Four of these stand between the tubular skids of a 53 kg cargo drone and the ground, so each bears 131 N at rest and several times that in a firm landing on stones or grass. The skid tube is 30 mm across. Measured from the skid's middle, it is straight from 95 to 243 mm and bends upward at both ends, and a bonded tube joint at 130 mm should be covered. The piece must stay on the tube without hardware and be replaceable when worn. That makes 400 a year.

I want a thick, light cushion that also grips the tube, so it is a moulded foam sleeve. At 70 mm across it keeps 20 mm of foam between tube and ground. Between the grooves and the rounded ends, about 73 mm of its length touches the ground. At rest, 131 N on a 30 × 73 mm strip is only about 0.06 MPa, which leaves most of the foam's travel for the landing; its stiffness still has to be tested.

The bore is 29 mm, so the sleeve stretches on the 30 mm tube and holds by itself. A closed ring would miss the need to be replaceable: it goes on before the joint is bonded, and no new one can follow without stripping the leg and forcing the foam round its bend. Each sleeve is therefore slit with a knife along its whole length, through one 20.5 mm wall; the worn sleeve is cut off, the new one is opened over the tube with its slit on top, and the slit is closed with contact adhesive. On the tube the slit gapes by about 3 mm until it is pressed shut, and from then on the glue holds the foam's stretch. The sleeve is 122 mm long at the bore, which fits the 148 mm straight and reaches over the joint. The ends are rounded by 8 mm and three 4 mm deep grooves run round the outside. The mould parts along the axis, so the grooves release, and the core for the bore is drawn first.

The model, in FreeCAD:

```python
"""Foot damper. The tube runs along z; the origin is the sleeve's middle, 172 mm from the skid's middle."""

import math
import FreeCAD as App
import Part
from FreeCAD import Vector

LEG_D = 30
DAMPER_D = 70
DAMPER_LENGTH = 116
DAMPER_GROOVES = 3
DAMPER_PITCH = 31
DAMPER_SLIT = 0.2  # a knife's cut, drawn this wide to show; it is glued shut on the tube


def rounded_profile(corners):
    """A face in the XZ plane from its corners (x, z, fillet radius)."""
    points = [Vector(x, 0, z) for x, z, _ in corners]
    arcs, ends = [], []
    for i, (p, (_, _, radius)) in enumerate(zip(points, corners)):
        if radius == 0:
            arcs.append(None)
            ends.append((p, p))
            continue
        u = (points[i - 1] - p).normalize()
        v = (points[(i + 1) % len(points)] - p).normalize()
        angle = u.getAngle(v) / 2
        setback = radius / math.tan(angle)
        start, end = p + u * setback, p + v * setback
        middle = p + (u + v).normalize() * (radius / math.sin(angle) - radius)
        arcs.append(Part.Arc(start, middle, end).toShape())
        ends.append((start, end))

    edges = []
    for i, arc in enumerate(arcs):
        if arc:
            edges.append(arc)
        edges.append(Part.LineSegment(ends[i][1], ends[(i + 1) % len(ends)][0]).toShape())
    return Part.Face(Part.Wire(edges))


DAMPER_BORE = LEG_D - 1

r, half = DAMPER_D / 2, DAMPER_LENGTH / 2
grooves = [(k - (DAMPER_GROOVES - 1) / 2) * DAMPER_PITCH for k in range(DAMPER_GROOVES)]
section = rounded_profile([
    (DAMPER_BORE / 2, -half - 3, 0), (r, -half + 2, 8),
    *[p for z in grooves for p in ((r, z - 3, 2), (r - 4, z - 1.5, 0), (r - 4, z + 1.5, 0), (r, z + 3, 2))],
    (r, half - 2, 8), (DAMPER_BORE / 2, half + 3, 0),
])
damper = section.revolve(Vector(0, 0, 0), Vector(0, 0, 1), 360)
# the slit goes through one wall only, on the tube's upper side (+y)
slit = Part.makeBox(DAMPER_SLIT, DAMPER_D, 2 * DAMPER_LENGTH, Vector(-DAMPER_SLIT / 2, 0, -DAMPER_LENGTH))
damper = damper.cut(slit)

result = damper
Part.show(result)
```
